- Closes the top of a robot's mast tube and holds up the rail of cameras inside it.
- Datum: the tube's end face and middle.
- Tube: 60 x 54 mm, 1.6 mm wall, front and back bowed to 69 mm radius. Two 3.4 mm holes in its back, 8 mm below the end, ±8 degrees from the middle about the bow's axis, which is 9.6 mm to each side.
- Rail: a 2 mm plate in the tube's middle plane, ending 2 mm below the datum, with two 3.4 mm holes 9 mm below it and 10 mm apart. Loaded, it weighs about 0.7 kg.
- A lamp strip ends at the datum in each flank, 13 mm off the middle: towards the back at +x, towards the front at -x. Its thin lead must turn over the wall into the bore.
- Indoors, sometimes knocked in a van.
- 100 per year.

The rail hangs from this cap, so the load path comes first. A lug, 10 x 20 mm, reaches 16 mm down beside the rail's plane and takes two thread-forming screws. They share 7 N, which is little for nylon.

Four tongues, also 16 mm long, follow the tube's bowed walls. The rear two have 0.1 mm of play and pilot holes for screws through the tube's back, which draw them against the wall and keep the cap from twisting. The outer faces of the front two are set back by a further 0.4 mm, which makes the play 0.6 mm from front to back. Without that it would be 0.2 mm, while printed nylon scatters by about 0.3 mm, and some caps would jam.

The crown is a hollow shell with 3 mm walls, which thin to about 2 mm where the roof slants most and beside the lead slots. It overhangs the tube by 0.5 mm, so that the sawn edge is hidden. It slants, rises to 47 mm and has a 4 mm round along its upper edge. A 2 mm floor meets the tube's end. Two slots, 4 mm wide, cut through it over the lamps and give each lead room to turn.

Lug, tongues and hollow crown print as one piece in black nylon, left matt, with no tool.

CAD program (build123d, mm):

```python
"""Mast cap."""

import math
from build123d import *

def grid(us, vs):
    return [(u, v) for u in us for v in vs]


def both(u):
    return (-u, u)


def polar(r, turn, centre=(0, 0)):
    return (centre[0] + r * math.cos(math.radians(turn)), centre[1] + r * math.sin(math.radians(turn)))


def shifted(spots, *centres):
    return [(u + c[0], v + c[1]) for c in centres for u, v in spots]


PILOT = {2.9: 2.3, 3.5: 2.8}
WALL = 3
TAPE = 0.1
LOWER = (90, 76, 10)  # width, depth, corner
UPPER = (60, 54, 5)
TUBE_WALL = {LOWER: 1.8, UPPER: 1.6}
MAST_ARC = 42  # the faces of both tubes curve about axes this far from the middle
TUBE_Z = {LOWER: (290, 1298), UPPER: (1148, 2298)}
WINDOW_LIP = 1.4
CAP_H, CAP_SLANT = 47, 32
STRIP_Y = 13
RAIL_T = 2
RAIL_SCREWS = grid(both(5), [TUBE_Z[UPPER][1] - 9])  # the upper rail hangs from the cap
LEAD_WAY = 4
SHOE_TURN = 8
TONGUE_L = 16
TONGUE_SET_BACK = 0.4  # more play for the front tongues, as printed nylon scatters by 0.3
CUT, KEEP = Mode.SUBTRACT, Mode.INTERSECT
SIDES = (-1, 1)


def level(z):
    """Sketch plane (x, y) that extrudes up."""
    return Plane.XY.offset(z)


def front(y):
    """Sketch plane (x, z) that extrudes forward."""
    return Plane.XZ.offset(-y)


def side(x):
    """Sketch plane (y, z) that extrudes to the right."""
    return Plane.YZ.offset(x)


def rounds(plane, spots, d, length, mode=Mode.ADD):
    """Round bosses on a sketch plane."""
    with BuildSketch(plane) as circles:
        with Locations(*spots):
            Circle(d / 2)
    extrude(circles.sketch, length, dir=plane.z_dir, mode=mode)


def holes(plane, spots, d, depth):
    rounds(plane, spots, d, depth, CUT)


def pads(plane, spots, size, length, r=0, mode=Mode.ADD):
    """Rectangular pads on a sketch plane, with corners of radius r."""
    with BuildSketch(plane) as shapes:
        with Locations(*spots):
            RectangleRounded(*size, r) if r else Rectangle(*size)
    extrude(shapes.sketch, length, dir=plane.z_dir, mode=mode)


def pockets(plane, spots, size, depth, r=0):
    pads(plane, spots, size, depth, r, CUT)


def mast_section(size, inset=0):
    """Outline of a mast tube: bowed in front and behind, flat at the sides."""
    width, depth, corner = size
    with BuildSketch() as outline:
        Rectangle(width - 2 * inset, 2 * depth)
        for way in SIDES:
            with Locations((0, way * MAST_ARC)):
                Circle(MAST_ARC + depth / 2 - inset, mode=KEEP)
        fillet(outline.vertices(), max(corner - inset, 1))
    return outline.sketch


def on_tube(size, way, turn, z, proud=0):
    """A plane on a mast tube's front (-1) or back (1), turn degrees from the middle, that looks outward."""
    angle = 90 * way + turn
    return Plane((*polar(MAST_ARC + size[1] / 2 + proud, angle, (0, -way * MAST_ARC)), z), z_dir=(*polar(1, angle), 0))


MIDDLE = [(0, 0)]


def tongues(size, z, way):
    """Adds four tongues that go up (1) or down (-1) into a tube's end at z; the rear two take screws."""
    radius = MAST_ARC + size[1] / 2 - TUBE_WALL[size] - TAPE
    for face in SIDES:
        with BuildSketch(level(z - way * 2)) as pair:
            with Locations((0, -face * MAST_ARC)):
                Circle(radius - TONGUE_SET_BACK * (face < 0))
                Circle(radius - 8, mode=CUT)
            with Locations(*grid(both(10), [face * size[1] / 2])):
                Rectangle(12, 40, mode=KEEP)
        extrude(pair.sketch, way * (TONGUE_L + 2), dir=(0, 0, 1))
    for turn in both(SHOE_TURN):
        holes(on_tube(size, 1, turn, z + way * TONGUE_L / 2), MIDDLE, PILOT[2.9], -12)


def lead_ways(size, depth):
    """Cuts the ways from the ends of a tube's two lamps into its bore."""
    pockets(level(0), [(way * (size[0] / 2 - WINDOW_LIP - 6), way * STRIP_Y) for way in SIDES], (12, LEAD_WAY), depth)


half = UPPER[0] / 2 + 2

def crest(inset):
    with BuildPart() as solid:
        extrude(mast_section(UPPER, inset - 0.5), CAP_H + 1)
        with BuildSketch(front(50)):
            with BuildLine():
                Spline((-half, CAP_H - CAP_SLANT + 6 - inset), (-12, CAP_H - 9 - inset), (10, CAP_H - inset), (half, CAP_H - 10 - inset))
                Polyline((half, CAP_H - 10 - inset), (half, 0), (-half, 0), (-half, CAP_H - CAP_SLANT + 6 - inset))
            make_face()
        extrude(amount=100, dir=(0, -1, 0), mode=KEEP)
    return solid.part

with BuildPart() as cap:
    add(crest(0))
    fillet(cap.faces().sort_by(Axis.Z)[-1].edges(), 4)
    add(crest(WALL), mode=CUT)
    extrude(mast_section(UPPER, 1), 2)
    pockets(level(0), grid(both(18), [0]), (12, 32), 2, 2)
    lead_ways(UPPER, 12)
    tongues(UPPER, 0, -1)
    pads(level(0), [(RAIL_T / 2 + 5, 0)], (10, 20), -TONGUE_L)  # the camera rail hangs on this lug
    holes(side(RAIL_T / 2), shifted(RAIL_SCREWS, (0, -TUBE_Z[UPPER][1])), PILOT[2.9], 10)

result = cap.part
```
